Our robot's propeller is plastic and would wear loose on a bare steel shaft. Design the core between them. Lengths are from the core's front face.

The shaft is 8.98 mm round up to 6, then has four flats, 6.98 across, up to 23.5. An M4 thread in its end takes a screw with a 20 mm washer. The propeller's boss is 24 long and 46 across in front, tapering to 38 behind, and can be shaped inside to suit you. Screw heads of the shaft seal's cover stop 1.5 ahead of the front face.

It passes 2.4 N m, 4 at peak, and 100 N of forward thrust. Once the parts behind it are off, the propeller must come off with one key. Seawater throughout; 20 a year.

The shaft's small square would press hard on plastic, so the core spreads the torque onto larger flats. It is turned from 316 bar for the sea; the outer flats are milled and the square is broached.

Inside, a 9 mm pilot, 6 long, centres it. A 7 mm square then drives it, at about 16 MPa mean pressure under 4 N m. The core stops on the shoulders where the shaft's flats begin: 100 N on about 15 mm² is 7 MPa. One screw clamps it there and lets it off again. Its pull loads the shoulders far more than the thrust does: tightened to 1 N m, an M4 screw pulls with about 1250 N, and the two together make 90 MPa. 316 yields at about 200 MPa.

Outside, four flats 16 across and 21 long are glued into the boss. At 2.4 N m the plastic sees a mean of about 1.2 MPa. The corners are rounded at 21, which leaves at least 8 mm of boss.

A 26 mm flange in front and the washer behind hold the plastic even if the glue lets go. The steel is at least 4.4 thick round the square.

The part in CadQuery (millimetres):

```python
"""Propeller hub."""

import cadquery as cq

HUB_L = 24
HUB_R = 4.5
HUB_SQUARE, HUB_PILOT = 7, 6  # the steel hub is centred on the pilot, driven by the square, and clamped on the square's shoulders by the screw
HUB_BODY = (21, 16)
HUB_FLANGE = (26, 3)
HUB_OUTSIDE = [
    (HUB_FLANGE[0] / 2 - 0.5, 0),
    (HUB_FLANGE[0] / 2, 0.5),
    (HUB_FLANGE[0] / 2, HUB_FLANGE[1]),
    (HUB_BODY[0] / 2, HUB_FLANGE[1]),
    (HUB_BODY[0] / 2, HUB_L - 0.5),
    (HUB_BODY[0] / 2 - 0.5, HUB_L),
]
HUB_INSIDE = [
    (HUB_R + 0.6, 0),
    (HUB_R, 0.6),
    (HUB_R, HUB_PILOT),
    (HUB_SQUARE / 2 + 0.1, HUB_PILOT),
    (HUB_SQUARE / 2 + 0.1, HUB_L),
]


def across(y):
    """A sketch plane across the hull, in x and z. It extrudes ahead."""
    return cq.Workplane("XZ", origin=(0, y, 0))


hub = (
    cq.Workplane("XY")
    .polyline(HUB_OUTSIDE + HUB_INSIDE[::-1])
    .close()
    .revolve(360, (0, 0, 0), (0, 1, 0))
)
flats = (
    across(HUB_L)
    .circle(HUB_FLANGE[0] / 2)
    .rect(HUB_BODY[1], HUB_BODY[1])
    .extrude(HUB_L - HUB_FLANGE[1])
)
square = cq.Workplane("XY").box(HUB_SQUARE, 2 * HUB_L, HUB_SQUARE)

result = hub.cut(flats).cut(square)
```
